Close the rear end of a gripper's air cylinder. The pressure reaches 7 bar, and at the end of each return stroke the piston also lands on the inner face through a rubber ring 46 across, with up to 1,960 N.

The datum is a shoulder in the housing, 64 inside, on which the cover rests. Above it the seat is 65 H8. A circlip 2.5 thick keeps the cover in, and the outer wall of its groove is 7.1 above the shoulder. The joint is sealed with an O-ring of 62 × 1.5, pushed in past a chamfered mouth. The cover must come out for service. Annual need: 1,000, for 5 to 60 °C.

Between shoulder and circlip there is 7.1 − 2.5 = 4.6 mm. I make the disc 4.4 thick, so the ring always snaps in, and hold the thickness to 0.03 to keep the rattle small.

At 7 bar a disc of 65 simply supported at its rim bends to about 47 MPa in the middle. That is comfortable for 6061-T6, so it needs no ribs and is simply turned from bar and clear anodised.

The outside is 64.94, a sliding fit in the seat. The O-ring groove is 2 wide with a root of 62.6. That leaves 1.2 mm for a 1.5 cord, a squeeze of 20%. It sits at mid-thickness, so both flanges are 1.2 and the disc fits either way up. Small chamfers of 0.2 ease it into the seat.

For service the circlip comes off and air pushes the disc out, through the cylinder's opening port, which ends just under the cover. At 1 bar that is 0.1 × π/4 × 65² = about 330 N, against roughly 100 N of grip from the O-ring. The gripper is clamped rear down, close over a folded cloth, so that the disc can't fly. The O-ring scrapes past the edge of the circlip's groove on its way out, so a new one goes in.

The part in CadQuery (millimetres):

```python
"""Rear cover."""

import cadquery as cq

SEAT_D = 65
COVER_GROOVE_D = 62.6
STATIC_GROOVE_W = 2
COVER_FIT = 0.06
COVER_T, COVER_EDGE = 4.4, 0.2

groove = (
    cq.Workplane("XY")
    .workplane(offset=(COVER_T - STATIC_GROOVE_W) / 2)
    .circle(SEAT_D)
    .circle(COVER_GROOVE_D / 2)
    .extrude(STATIC_GROOVE_W)
)

cover = (
    cq.Workplane("XY")
    .circle((SEAT_D - COVER_FIT) / 2)
    .extrude(COVER_T)
    .edges("%CIRCLE")
    .chamfer(COVER_EDGE)
    .cut(groove)
)

result = cover
```
